Needed: the piece at the foot of a camera column's inner tube, where its lifting ropes end. 150 a year.

Datum: column axis at the inner tube's lower end, z up, mm.
- Inner tube: 34 square bore. M4 screws enter each face at z 7.5, 9.5 clockwise of centre seen from above.
- Surrounding tube: 59 square bore, sliding.
- Two ropes pull up at (25, 17.75) and (−25, −17.75); one pulls down at (−1.5, 25). Each is 1.5 thick with a 4.5 × 4 stop sleeve, and is hooked in sideways.
- Fixed ropes and 2 × 6 flat cables pass at (25, −18), (18, 25), (−25, 18), (−18, −25).
- From below, a boss of 26 diameter rises to z −1, and a tube of 20 goes on up through this piece; the carrier reaches z −13.
- A liner, 25 outside and 23 inside, stands on this piece from z 13.

Any one rope may carry the peak of 480 N.

The piece joins two squares: a 58 mm flange that clears the surrounding tube by 0.5 mm a side, and a 33.7 mm spigot that fills the inner tube. With a stepped bore through both, it is milled from a 6061-T6 block.

The flange is 7 mm thick. Each stop sleeve sinks 4 mm into a 5 mm seat, leaving 3 mm of metal to pull on. The upward ropes seat from below and the downward rope from above. Slots 2.5 mm wide run out to the edge, so finished ropes hook in. One sleeve bears on about 8 mm²; with the whole 480 N that is about 60 MPa.

Four 7 mm notches pass the fixed ropes and cables.

The bore starts at 27 mm for the boss, narrows to 23 mm as a ledge, and opens to 25.05 mm for the liner. The 28 mm spigot gives that liner 15 mm of seat. The side threads break into the lower bore, with about 7 mm of thread left.

The model, in CadQuery:

```python
"""Rope yoke. Here z 0 is the flange's underside, which is z -7 in the brief; x and y are the same."""

import cadquery as cq

WALL = 3
MIDDLE = 65
INNER = 40
INNER_Z = 281
SEAT_PLAY = 0.3
BLOCK_CORNER, SPIGOT_CORNER, LEAD_IN = 3, 2, 0.6  # of what goes into a tube
FACES = (0, 90, 180, 270)
LINER_D = 25
LINER_WALL = 1
LINER_Z = 294
YOKE_T, YOKE_SPIGOT, YOKE_BORE, YOKE_BORE_H = 7, 28, 27, 17  # rope yoke under the inner tube
YOKE_Z = INNER_Z - YOKE_T
YOKE_SCREW = (-9.5, 288.5)
STRAND_OUT, STRAND_SIDE = 25, 18  # a strand's distance from the axis, and from the middle of its face
SHEAVE_ROOT = 34
RETURN_SHEAVE_SIDE = 19.25
ROPE_D, ROPE_SLOT = 1.5, 2.5  # a finished rope is hooked into open slots
ROPE_R = (SHEAVE_ROOT + ROPE_D) / 2
ROPE_FACES = (0, 180)
STOP_D, STOP_H = 4.5, 4  # swaged on a rope's end
COARSE = {3: 0.5, 4: 0.7, 5: 0.8, 6: 1, 8: 1.25, 12: 1.75}


def on_face(shape, face):
    """Turns a shape from the +x face to the column's face that looks along the angle `face`."""
    return shape.rotate((0, 0, 0), (0, 0, 1), face)


def square(side, height, r):
    """A square block with upright corners of radius r."""
    return cq.Workplane("XY").box(side, side, height, centered=(True, True, False)).edges("|Z").fillet(r)


def notch(face, side, width, out, height, r):
    """An upright channel in a face of the column, from `out` outward."""
    channel = cq.Workplane("XY").box(30, width, height, centered=(False, True, False)).edges("|Z").fillet(r)
    return on_face(channel.translate((out, side, 0)), face)


def tapped(size, depth):
    """A blind thread is drilled three pitches deeper than it is tapped."""
    pitch = COARSE[size]
    r, core, deep = size / 2, (size - pitch) / 2, depth + 3 * pitch
    return (
        cq.Workplane("XY")
        .polyline([(0, 0), (0, r), (-depth, r), (-depth, core), (-deep, core), (-deep - 0.6 * core, 0)])
        .close()
        .revolve(360, (0, 0, 0), (1, 0, 0))
    )


STRAND_WAY = 7
RETURN_INNER = RETURN_SHEAVE_SIDE - ROPE_R
SPIGOT, YOKE_SIDE = INNER - 2 * WALL - SEAT_PLAY, MIDDLE - 2 * WALL - 1
ROPE_ENDS, RETURN_END = [(STRAND_OUT, ROPE_R), (-STRAND_OUT, -ROPE_R)], (-RETURN_INNER, STRAND_OUT)
YOKE_SLOTS = [(f, ROPE_R) for f in ROPE_FACES] + [(90, RETURN_INNER)]  # face, along it
LINER_SEAT, YOKE_THROAT = LINER_D + 0.05, LINER_D - 2 * LINER_WALL

top, r = YOKE_T + YOKE_SPIGOT, LINER_SEAT / 2

spigot = square(SPIGOT, YOKE_SPIGOT, SPIGOT_CORNER).faces(">Z").edges().chamfer(LEAD_IN)
yoke = square(YOKE_SIDE, YOKE_T, BLOCK_CORNER).union(spigot.translate((0, 0, YOKE_T)))

bore = (
    cq.Workplane("XZ")
    .polyline([
        (0, 0),
        (YOKE_BORE / 2, 0),
        (YOKE_BORE / 2, YOKE_BORE_H),
        (YOKE_THROAT / 2, YOKE_BORE_H),
        (YOKE_THROAT / 2, LINER_Z - YOKE_Z),
        (r, LINER_Z - YOKE_Z),
        (r, top - 0.4),
        (r + 0.4, top),
        (0, top),
    ])
    .close()
    .revolve(360, (0, 0, 0), (0, 1, 0))
)
yoke = yoke.cut(bore)

for f in FACES:
    yoke = yoke.cut(notch(f, -STRAND_SIDE, STRAND_WAY, STRAND_OUT - 4, YOKE_T, 3.4))
for f, side in YOKE_SLOTS:
    yoke = yoke.cut(notch(f, side, ROPE_SLOT, STRAND_OUT - ROPE_SLOT / 2, YOKE_T, 1.2))

rope_seats = cq.Workplane("XY").pushPoints(ROPE_ENDS).circle((STOP_D + 0.5) / 2).extrude(STOP_H)
return_seat = (
    cq.Workplane("XY", origin=(0, 0, YOKE_T))
    .moveTo(*RETURN_END)
    .circle((STOP_D + 0.5) / 2)
    .extrude(-STOP_H)
)
yoke = yoke.cut(rope_seats).cut(return_seat)

side_hole = tapped(4, 9.5).translate((SPIGOT / 2, YOKE_SCREW[0], YOKE_SCREW[1] - YOKE_Z))
for f in FACES:
    yoke = yoke.cut(on_face(side_hole, f))

result = yoke
```
